Backbone of a hand-held air nailer: reservoir, handle and mounting for everything else. Heights are from its lower face, distances back from the piston axis.
- Nose below: 61.8 mm spigot, four M8 on a 58 mm square.
- Cylinder inside, 65 mm across, its 61.9 mm foot centred in the same bore as the spigot; its 88.9 mm sealing ring, 12 mm high, sits at 55.
- Cap at 140: four M6 on a 76 mm square, 4 mm pilot hole 53 back.
- Upright trigger valve 67.5 back: M22 × 1 from 66, then 19 and 17 mm diameters, 28.5 deep in all; pilot port at 89.
- Trigger, 16 mm wide, on a 3 mm pin 53.5 back, 60.5 up. Yoke-guide pins, 3 mm, at 26.5 and 34.5.
- Handle axis at 93; end cap 234 back, three M5 on a 49 mm circle.
- Rubber grip, let 2 mm deep into the handle from 77 to 168 back.
- Magazine bracket: M6, 224 back, 32 up, 3 to the left, face turned 10°.
- 8.3 bar, outdoors, 4,000 a year.

A hollow part with this many mountings, 4,000 times a year, suits die casting: A380, machined and powder coated. The hollows are drafted cores drawn upward, rearward and downward. Flat faces that seal carry 0.5 mm of stock, and bores that seal 0.25 to 0.45 mm a side.

The barrel is round. Its wall is thinnest in the shallow grooves on its sides, about 3.3 mm, where 8.3 bar gives 0.83 × 46 / 3.3 = 12 MPa. The head has to be squarer to reach the cap's bolts. A flat side 96 mm long and 4 mm thick would see about 240 MPa in bending, more than the alloy bears, so all four sides are bowed. The corners still need a pressure test.

The M6 threads start 24 mm down, in solid bosses below the rim. The valve bore steps inward, so no ring drags over the thread, and the cones between the steps lead the rings in. Two cheeks with a 17 mm slot hold the trigger, and a drafted lug 8.5 mm thick under the handle's end takes the bracket.

The model, in CadQuery:

```python
"""Body. Its lower face lies at z = 164; x runs back from the piston axis."""

import cadquery as cq
from math import cos, radians, sin, tan

STOCK = 0.5  # on flat cast faces that are machined
BODY_Z, BARREL_Z, HEAD_Z, BODY_TOP = 164, 184, 268, 304
BARREL_R = (48, 51.5)
HEAD_FRONT, HEAD_REAR, HEAD_SIDE, HEAD_CORNERS = -53, 67, 52.5, (-45, 51, 45)
PAD_X, PAD_Y, PAD_Z = -56, 15, 281
BASE, BASE_R, WALL = 74, 9, 4
RIB_TOP, RIB_PITCH, RIB_H, RIB_DEPTH, RIB_ARC = 251, 15, 11, 1.2, 84
CAP_BOLTS = [(x, y) for x in (-38, 38) for y in (-38, 38)]
NOSE_BOLTS = [(x, y) for x in (-29, 29) for y in (-29, 29)]
FOOT_BORE, SEAT_D, SEAT_Z = 62, 89, 219
PILOT_X, PILOT_D, PASSAGE_Z = 53, 4, 261.5
CAP_THREAD, NOSE_THREAD = (24, 39), 17  # depths between which the cap bolts' holes are tapped, and of the nose bolts' threads
HANDLE_Z, HANDLE_END, BULB_R, GRIP_T, GRIP_SLANT = 257, 234, 30, 2, 16
GRIP_FRONT, GRIP_REAR = (77, 21.5, 17), (168, 24, 19)
END_BOLTS = [(24.5 * cos(radians(a)), 24.5 * sin(radians(a))) for a in (0, 120, 240)]
LUG_U, LUG_V, LUG_W, LUG_T, LUG_R = 241, -15, 36, 8.5, 11
CHEEK_Z, CHEEK_X, CHEEK_Y, SLOT_X, SLOT_Y, ROOF = 186, 60, 14, 48.5, 8.5, 230
PIN_X = 53.5
PIVOT_Z = 224.5
PIVOT_HOLE = 3.1
GUIDE_PINS = (190.5, 198.5)
CHEEK_HOLES = [*[(z, 3) for z in GUIDE_PINS], (PIVOT_Z, PIVOT_HOLE)]
VALVE_X, VALVE_D, VALVE_THREAD, LOWER_H, UPPER_H, GALLERY = 67.5, 19, 22, 13, 15.5, 23
VALVE_TOP_D, VALVE_TAPPED = 17, 9
VALVE_STEPS = [(VALVE_THREAD - 1, VALVE_TAPPED + 1.5), (VALVE_D, GALLERY + 1), (VALVE_TOP_D, LOWER_H + UPPER_H)]  # diameter and depth
MAG_YAW, MAG_ANGLE, MAG_X, MAG_Z = 10, 32, 9, 81
NOSE = cq.Location((0, 0, 0), (0, 0, 1), -MAG_YAW)
MAGAZINE = NOSE * cq.Location((MAG_X, 0, MAG_Z)) * cq.Location((0, 0, 0), (0, 1, 0), -MAG_ANGLE)
HANDLE = cq.Plane((HANDLE_END, 0, HANDLE_Z), (0, 1, 0), (1, 0, 0))


def outline(*corners):
    """A closed wire from (x, y) or (x, y, radius) corners."""
    face = cq.Face.makeFromWires(cq.Wire.makePolygon([cq.Vector(*c[:2]) for c in corners], close=True))
    for x, y, radius in (c for c in corners if len(c) > 2):
        face = face.fillet2D(radius, cq.selectors.NearestToPointSelector((x, y, 0)).filter(face.Vertices()))
    return face.outerWire()


def turned(*corners, angle=360):
    """A round solid from the (diameter, height) or (diameter, height, radius) corners of its section."""
    section = cq.Sketch().face(outline(*[(d / 2, *rest) for d, *rest in corners]))
    return cq.Workplane("XZ").placeSketch(section).revolve(angle, (0, 0, 0), (0, 1, 0))


def plug(d0, d1, z0, z1):
    return turned((0, z0), (d0, z0), (d1, z1), (0, z1))


def drilled(d, depth, thread=0, thread_depth=0, point=140):
    """A blind hole down from z = 0, with the drill's point and its thread at the major diameter."""
    mouth = [(thread, 0), (thread, -thread_depth), (d, -thread_depth)] if thread else [(d, 0)]
    return turned((0, 0), *mouth, (d, -depth), (0, -depth - d / 2 / tan(radians(point / 2))))


def across(width, *corners):
    """A side view, drawn in x and z, given its width about the middle."""
    return cq.Workplane("XZ", origin=(0, width / 2, 0)).placeSketch(cq.Sketch().face(outline(*corners))).extrude(width)


def copies(plane, points, tool):
    """A solid repeated at points of a plane."""
    return cq.Workplane(plane).pushPoints(points).eachpoint(lambda loc: tool.val().moved(loc), True)


def lofted(*sections):
    """A ruled loft upward or downward through (z, wire) sections."""
    return cq.Workplane(obj=cq.Solid.makeLoft([wire.moved(cq.Location((0, 0, z))) for z, wire in sections], True))


def drafted(wire, z0, z1, angle):
    """A solid that widens from z0 to z1 by the draft angle."""
    return lofted((z0, wire), (z1, wire.offset2D(abs(z1 - z0) * tan(radians(angle)), "intersection")[0]))


def head_plan(inset=0):
    """The four bowed sides of the body's head."""
    front, rear, side = HEAD_CORNERS[0] + inset, HEAD_CORNERS[1] - inset, HEAD_CORNERS[2] - inset
    plan = (
        cq.Workplane("XY")
        .moveTo(front, -side)
        .threePointArc(((front + rear) / 2, inset - HEAD_SIDE), (rear, -side))
        .threePointArc((HEAD_REAR - inset, 0), (rear, side))
        .threePointArc(((front + rear) / 2, HEAD_SIDE - inset), (front, side))
        .threePointArc((HEAD_FRONT + inset, 0), (front, -side))
        .close()
    )
    face = cq.Face.makeFromWires(plan.val())
    return face.fillet2D(5, face.Vertices()).outerWire()


def pad_plan(inset=0):
    """The flat pad on the front of the head."""
    return outline((PAD_X + inset, 0), (PAD_X + inset + 0.5, -PAD_Y, 1), (-47, -PAD_Y), (-47, PAD_Y), (PAD_X + inset + 0.5, PAD_Y, 1))


def pilot_boss():
    """Round the pilot passage, with a rib to the rear wall."""
    return outline((PILOT_X - 4, -4, 3.8), (PILOT_X + 2, -4, 2), (PILOT_X + 5, -2.2, 2), (75, -2.2), (75, 2.2), (PILOT_X + 5, 2.2, 2), (PILOT_X + 2, 4, 2), (PILOT_X - 4, 4, 3.8))


def head(*levels):
    """The head's plan lofted through (z, inset) levels."""
    return lofted(*[(z, head_plan(inset)) for z, inset in levels])


def bosses(z0, z1, draft, r=5.5):
    """The cap bolts' bosses: the front pair fills its corners, the rear pair stands on the side walls."""
    solids = []
    for x, y in CAP_BOLTS:
        front, out, inward = -20 if x < 0 else -r, 20 * y / abs(y), -r * y / abs(y)
        plan = outline((front, out), (front, inward, r - 0.5), (r, inward, r - 0.5), (r, out))
        solids.append(drafted(plan, z0, z1, draft).translate((x, y, 0)))
    return solids


def ovals(*rows, ruled=False):
    """A loft along the handle through (x, half height, half width) or, leaning forward, (..., slant)."""
    wires = []
    for x, height, width, *slant in rows:
        lean = radians(sum(slant))
        normal, up = cq.Vector(cos(lean), 0, sin(lean)), cq.Vector(-sin(lean), 0, cos(lean))
        wires.append(cq.Wire.makeEllipse(height, width, cq.Vector(x, 0, HANDLE_Z), normal, up))
    return cq.Workplane(obj=cq.Solid.makeLoft(wires, ruled))


def under_grip(row):
    return row[0], row[1] - GRIP_T, row[2] - GRIP_T


def barrel_r(z):
    return BARREL_R[0] + (BARREL_R[1] - BARREL_R[0]) * (z - BARREL_Z) / (HEAD_Z - BARREL_Z)


def lug():
    """Hangs from the handle's end and takes the magazine's bracket."""
    x, _, z = (MAGAZINE * cq.Location((LUG_U, LUG_W + LUG_T / 2, LUG_V))).toTuple()[0]
    eye = cq.Workplane("XZ", origin=(x, 0, z - 7)).circle(LUG_R).extrude(12, both=True, taper=2)
    arm = (
        cq.Workplane("XZ", origin=(x, 0, z - 7))
        .polyline([(-10.9, -1), (10.9, 1), (6, 41), (-15, 41)])
        .close()
        .extrude(12, both=True, taper=2)
    )
    slab = cq.Workplane(cq.Plane(MAGAZINE * cq.Location((250, LUG_W + LUG_T / 2, 0)))).box(100, LUG_T, 100)
    return eye.union(arm).intersect(slab)


def body_outside():
    body = turned((0, BARREL_Z - 3), (72, BARREL_Z - 3), (2 * BARREL_R[0], BARREL_Z, 4), (2 * BARREL_R[1], HEAD_Z + 1), (0, HEAD_Z + 1))
    for k in range(4):
        top, low = RIB_TOP - k * RIB_PITCH, RIB_TOP - k * RIB_PITCH - RIB_H
        recess = [(barrel_r(top) + 1, top + 1), (barrel_r(top) - RIB_DEPTH, top - 1), (barrel_r(low) - RIB_DEPTH, low + 1), (barrel_r(low) + 1, low - 1)]
        for side in (90, -90):
            body = body.cut(turned(*[(2 * r, z) for r, z in recess], angle=RIB_ARC).rotate((0, 0, 0), (0, 0, 1), side - RIB_ARC / 2))
    body = body.union(head((HEAD_Z - 26, 13), (HEAD_Z, 0), (BODY_TOP + STOCK, 0)))
    body = body.union(lofted((PAD_Z - 4, pad_plan(5)), (PAD_Z, pad_plan()), (BODY_TOP + STOCK, pad_plan())))
    half, inner = BASE / 2, BASE / 2 - 1
    base = outline((half, 0), (inner, half, BASE_R), (-inner, half, BASE_R), (-half, 0), (-inner, -half, BASE_R), (inner, -half, BASE_R))
    body = body.union(cq.Workplane("XY", origin=(0, 0, BODY_Z - STOCK)).placeSketch(cq.Sketch().face(base)).extrude(BARREL_Z + 2 - BODY_Z))
    # Cheeks for the trigger, and the boss of its valve
    body = body.union(cq.Workplane("XY", origin=(VALVE_X - 20, 0, CHEEK_Z)).slot2D(40 + 2 * CHEEK_Y, 2 * CHEEK_Y).extrude(HANDLE_Z - 6 - CHEEK_Z))
    body = body.cut(across(40, (CHEEK_X - 0.5, CHEEK_Z - 1), (90, CHEEK_Z - 1), (90, ROOF), (CHEEK_X + 0.7, ROOF, 7)))
    # Handle: root, grip seat, flare, bulb and lug
    front, rear = (GRIP_FRONT[0] - 1, *GRIP_FRONT[1:], GRIP_SLANT), (GRIP_REAR[0] + 1, *GRIP_REAR[1:])
    return (
        body.union(ovals((30, 36, 32), (50, 28, 22), (64, 23.5, 17.4, 10), front))
        .union(ovals(front, (*under_grip(GRIP_FRONT), GRIP_SLANT), under_grip(GRIP_REAR), rear, ruled=True))
        .union(ovals(rear, (176, 24.3, 19.5), (183, 27.5, 25), (190, BULB_R, BULB_R)))
        .union(ovals((190, BULB_R, BULB_R), (HANDLE_END + STOCK, BULB_R, BULB_R)))
        .union(lug())
    )


def body_cores():
    """The hollows of the body, drawn out upward, rearward and downward."""
    top = BODY_TOP + STOCK
    upper = head((HEAD_Z - 24, WALL + 13), (HEAD_Z, WALL + 1), (top, WALL))
    upper = upper.union(turned((0, BODY_Z + 10), (65, BODY_Z + 10, 1), (66, BARREL_Z + 1.6, 1.5), (84.5, BARREL_Z + 3.6, 1.5), (86, SEAT_Z), (SEAT_D - 0.9, SEAT_Z), (SEAT_D - 0.52, SEAT_Z + 13), (91.5, SEAT_Z + 17), (94, top), (0, top)))
    inlet = [(ROOF + 4, 55, 10.5), (ROOF + 17, 59.2, 14), (PASSAGE_Z, 59.5, 15.5), (top, 60, 16.5)]
    upper = upper.union(lofted(*[(z, outline((38, -y), (x, -y, 3), (x, y, 3), (38, y))) for z, x, y in inlet]))
    boss = turned((0, ROOF), (25.4, ROOF), (24.8, PASSAGE_Z - 6), (17, PASSAGE_Z), (0, PASSAGE_Z))
    for solid in [*bosses(top, SEAT_Z + 12, 0.8), drafted(pilot_boss(), top, ROOF, 0.5), boss.translate((VALVE_X - 3.5, 0, 0))]:
        upper = upper.cut(solid)
    bolt = turned((0, STOCK), (7.5, STOCK), (6.8, -CAP_THREAD[0]), (4.7, -CAP_THREAD[0]), (4, -CAP_THREAD[1] - 4), (0, -CAP_THREAD[1] - 4))
    upper = upper.union(copies(cq.Plane.XY((0, 0, BODY_TOP)), CAP_BOLTS, bolt))

    rear = ovals((59, 15.5, 11.2), (176, 18.5, 13.8), (192, 25.5, 25.5), (HANDLE_END + STOCK, 26.5, 26.5), ruled=True)
    valve_boss = (
        cq.Workplane("XY")
        .box(VALVE_X + 4 - 55, 40, 40, centered=(False, True, False))
        .translate((55, 0, ROOF))
        .union(plug(25, 25, ROOF, ROOF + 40).translate((VALVE_X, 0, 0)))
        .intersect(across(40, (55, PASSAGE_Z + 0.4), (82, PASSAGE_Z - 0.5), (82, ROOF), (55, ROOF)))
    )
    rear = rear.cut(valve_boss).cut(copies(HANDLE, END_BOLTS, plug(9.6, 8.8, -62, 1)))

    lower = plug(FOOT_BORE - 0.52, FOOT_BORE - 0.9, BODY_Z - STOCK, BODY_Z + 10)
    lower = lower.union(plug(FOOT_BORE + 1.8, FOOT_BORE - 0.6, BODY_Z - STOCK, BODY_Z + 1.5))
    slot = outline((SLOT_X, -SLOT_Y), (90, -SLOT_Y), (90, SLOT_Y), (SLOT_X, SLOT_Y))
    lower = lower.union(drafted(slot, ROOF, BARREL_Z - 4, 1))
    (mouth, first), (middle, second), (end, third) = VALVE_STEPS  # the cones between the steps stay as cast, and lead the rings in
    valve = turned((0, CHEEK_Z - ROOF), (VALVE_THREAD + 2.6, CHEEK_Z - ROOF), (VALVE_THREAD + 0.8, 0), (mouth - 0.5, 0), (mouth - 0.9, first), (middle - 0.5, first + 3), (middle - 0.9, second),
                   (end - 0.6, second + 2.3), (end - 0.8, third - STOCK), (12, third - STOCK), (11.6, 33), (0, 33))
    lower = lower.union(valve.translate((VALVE_X, 0, ROOF)))
    lower = lower.union(plug(4, 3, 0, 15).translate((PILOT_X, 0, ROOF)))
    foot = cq.Plane.XY((0, 0, BODY_Z))
    lower = lower.union(copies(foot, NOSE_BOLTS, plug(6.3, 5.3, -STOCK, 18)))
    pockets = [(37 * cos(radians(90 * k + a)), 37 * sin(radians(90 * k + a))) for k in range(4) for a in (31, 59)]
    lower = lower.union(copies(foot, pockets, plug(4.5, 3.5, -STOCK, 15)))
    return upper, rear, lower


body = body_outside()
for core in body_cores():
    body = body.cut(core)
body = body.intersect(cq.Workplane("XY", origin=(90, 0, BODY_Z)).box(400, 200, BODY_TOP - BODY_Z, centered=(True, True, False)))
body = body.cut(cq.Workplane(HANDLE).circle(32).extrude(1))
body = body.cut(plug(SEAT_D, SEAT_D, SEAT_Z, SEAT_Z + 20)).cut(plug(FOOT_BORE, FOOT_BORE, BODY_Z, BODY_Z + 11))
body = body.cut(copies(cq.Plane.XY((0, 0, BODY_TOP)), CAP_BOLTS, drilled(5, CAP_THREAD[1] + 4, 6, CAP_THREAD[1])))
body = body.cut(copies(cq.Plane((0, 0, BODY_Z), (1, 0, 0), (0, 0, -1)), NOSE_BOLTS, drilled(6.8, NOSE_THREAD + 2, 8, NOSE_THREAD)))
body = body.cut(copies(HANDLE, END_BOLTS, drilled(4.2, 15, 5, 12)))
# Valve bore: stepped, so that no ring touches the thread or the side pocket that opens into the pilot passage
for d, depth in [(VALVE_THREAD, VALVE_TAPPED), *VALVE_STEPS]:
    body = body.cut(plug(d, d, 0, depth).translate((VALVE_X, 0, ROOF)))
body = body.cut(cq.Workplane("XY", origin=(VALVE_X - 5.5 / 2, 0, ROOF + GALLERY - 1.25)).slot2D(5.5 + 16, 16).extrude(2.5))
body = body.cut(drilled(PILOT_D, BODY_TOP - ROOF - GALLERY + 1.5).translate((PILOT_X, 0, BODY_TOP)))
for z, d in CHEEK_HOLES:
    body = body.cut(cq.Workplane("XZ", origin=(PIN_X, 20, z)).circle(d / 2).extrude(40))
lug_hole = MAGAZINE * cq.Location((LUG_U, LUG_W + 15, LUG_V)) * cq.Location((0, 0, 0), (1, 0, 0), 90)
body = body.cut(cq.Workplane(cq.Plane(lug_hole)).circle(3.3).extrude(30))

result = body
```
